A crop carrier has an open deck frame, and this member spans it from side to side. Measurements are from the member's middle.

- It fills the 1220 mm between the inner faces of two steel side rails, 40 mm square, and lies flush with them above and below.
- Lengthwise members, 40 mm square, butt on both its long faces at 185 mm to either side.
- Equipment is clamped anywhere along it, with clamps made for 40 mm square tube.
- On one of the two members, a 20 mm cable is tied underneath at 0 and at 325 mm to either side.
- Worst load: 1500 N downwards at the middle. Ignore any help from the lengthwise members.
- It lives outdoors in rain and mud.
- 100 a year.

The clamps and the rails fix the outside at 40 mm square, so the open choices are the material and the wall. I take S235 tube with a 1.5 mm wall. As a simply supported beam it sees 1500 x 1.22 / 4 = 458 N m. Its section modulus is 2.69 cm³, so the stress is 170 MPa against a yield of 235, and it sags about 5 mm. The welded ends and the lengthwise members will reduce both. A 2 mm wall would add 0.7 kg to each member for strength that this load doesn't ask for.

The tube is sawn square to 1220 mm. Its ends butt on the rails and are welded all round, which also closes the inside against water. There are no holes: equipment is clamped and the cable is tied, so the full section is kept at the middle, where the moment is greatest. It is powder-coated with the finished frame.

CAD program (FreeCAD, mm):

```python
"""Cross tube."""

import FreeCAD as App
import Part
from FreeCAD import Vector

TUBE, TUBE_R = 40, 4
LIGHT_WALL = 1.5
DECK_WIDTH = 1300
length = DECK_WIDTH - 2 * TUBE
size = TUBE
wall = LIGHT_WALL


def rounded_bar(side, radius):
    """Square bar along x, centred on the origin, with rounded long edges."""
    bar = Part.makeBox(length, side, side, Vector(-length / 2, -side / 2, -side / 2))
    long_edges = [e for e in bar.Edges if e.BoundBox.XLength > length / 2]
    return bar.makeFillet(radius, long_edges)


tube = rounded_bar(size, TUBE_R).cut(rounded_bar(size - 2 * wall, TUBE_R - wall))

result = tube
Part.show(result)
```
